On our spraying drone the tank hangs between four landing legs, each a 16 mm aluminium tube with a 0.7 mm wall. Each leg needs a fixing point for a 5 mm quick-release pin, square to the leg and 20 mm inboard of its axis. The pin has 12 mm of grip and first passes a 2 mm ear of the tank's bracket, with 0.5 mm play beside it. Height and direction must be repeatable, or the four pins won't line up; the leg may have a 3.1 mm cross hole, parallel to the quick-release pin. In a 3 g landing each point carries 67 N downward, with the leg leaning 24°. Two more of the same piece, lower down, hold a 90 g radar by M5 bolts at any height. Pins are pulled daily, often with gloves, in the wet. Six per aircraft, 1,200 a year.

A slit collar suits both uses: it clamps anywhere on the tube, and a pin through collar and leg fixes it where position matters. It is milled from 6061 aluminium, 11 mm high, with a 16.05 mm bore and 3 mm of wall.

Along the leg the load is 67 x cos 24° = 61 N. Should the clamping slip, a 3 mm spring pin presses on the thin leg with only 61 / (2 x 3 x 0.7) = 15 MPa.

The lug is 9 mm wide; with the ear and its play that makes 11.5 mm, inside the pin's 12 mm grip. Its hole is 5.2 mm, countersunk to 7.6 mm on the entry side, so a gloved hand finds it. The radar's M5 nuts come on that side too: at 8 mm across flats they alone reach only 0.2 mm past the countersink's edge. The designer of the radar's fixing is therefore asked to put an M5 washer, 10 mm across and 1 mm thick, under each. It bears on 1.2 mm all round the countersink, and the lug has room for it, being 11 mm high and reaching 5 mm past the hole's axis. The radar's 1.5 mm ear, the lug, the washer and a nut of up to 7 mm make 18.5 mm, so the 20 mm bolts can stay. Opposite the lug, two ears with a 3.2 mm slit take an M3 pinch screw, clear in one ear and tapped in the other. Fillets of 3.2 mm blend lug and ears into the ring, and both mouths of the bore are chamfered to pass over the tube.

CAD program (CadQuery, mm):

```python
"""Leg clamp. A slit collar; its lug points to -x, toward the aircraft's middle."""

import cadquery as cq

M3_CLEAR = 3.4
LEG_D = 16
GEAR_PLAY = 0.1
LEG_CLAMP_D, LEG_CLAMP_L, LEG_LUG_AT, LEG_LUG_W, LEG_LUG_END = 22, 11, 20, 9, 25
LEG_EAR_W = 11
LEG_EAR_END = 19
LEG_SLIT = 3.2
LEG_PINCH_AT = 15.5
LEG_FILLET = 3.2
LOCK_HOLE_D = 5.2
LEG_CLAMP_BORE, LEAD_IN, LOCK_SINK_D = LEG_D + GEAR_PLAY / 2, 0.5, 7.6
CLAMP_PIN_D = 3

lug = cq.Workplane("XY").box(LEG_LUG_END, LEG_LUG_W, LEG_CLAMP_L).translate((-LEG_LUG_END / 2, 0, 0))
ear = cq.Workplane("XY").box(LEG_EAR_END, LEG_EAR_W, LEG_CLAMP_L).translate((LEG_EAR_END / 2, 0, 0))
slit = cq.Workplane("XY").box(LEG_EAR_END + 1, LEG_SLIT, 2 * LEG_CLAMP_L, centered=(False, True, True))

clamp = (
    cq.Workplane("XY")
    .circle(LEG_CLAMP_D / 2)
    .extrude(LEG_CLAMP_L / 2, both=True)
    .union(lug)
    .union(ear)
    .edges("|Z")
    .edges(
        cq.selectors.BoxSelector(
            (-LEG_CLAMP_D / 2, -LEG_CLAMP_D, -LEG_CLAMP_L),
            (LEG_CLAMP_D / 2, LEG_CLAMP_D, LEG_CLAMP_L),
        )
    )
    .fillet(LEG_FILLET)
)

bore = cq.Workplane("XY").circle(LEG_CLAMP_BORE / 2).extrude(LEG_CLAMP_L, both=True)
clamp = (
    clamp.cut(bore)
    .faces("|Z")
    .edges("%CIRCLE")
    .edges(cq.selectors.RadiusNthSelector(1))
    .chamfer(LEAD_IN)
    .cut(slit)
)

# the locking pin enters here
lug_side = cq.Plane(origin=(0, LEG_LUG_W / 2, 0), xDir=(1, 0, 0), normal=(0, 1, 0))
clamp = (
    clamp.copyWorkplane(cq.Workplane(lug_side))
    .pushPoints([(-LEG_LUG_AT, 0)])
    .cskHole(LOCK_HOLE_D, LOCK_SINK_D, 90)
)

pin = cq.Workplane("XZ").circle(CLAMP_PIN_D / 2).extrude(LEG_CLAMP_D, both=True)
pinch = cq.Workplane("XZ", origin=(LEG_PINCH_AT, 0, 0))
clamp = (
    clamp.cut(pin)
    .cut(pinch.circle(3 / 2).extrude(-20))
    .cut(pinch.circle(M3_CLEAR / 2).extrude(20, combine=False))
)

result = clamp
```
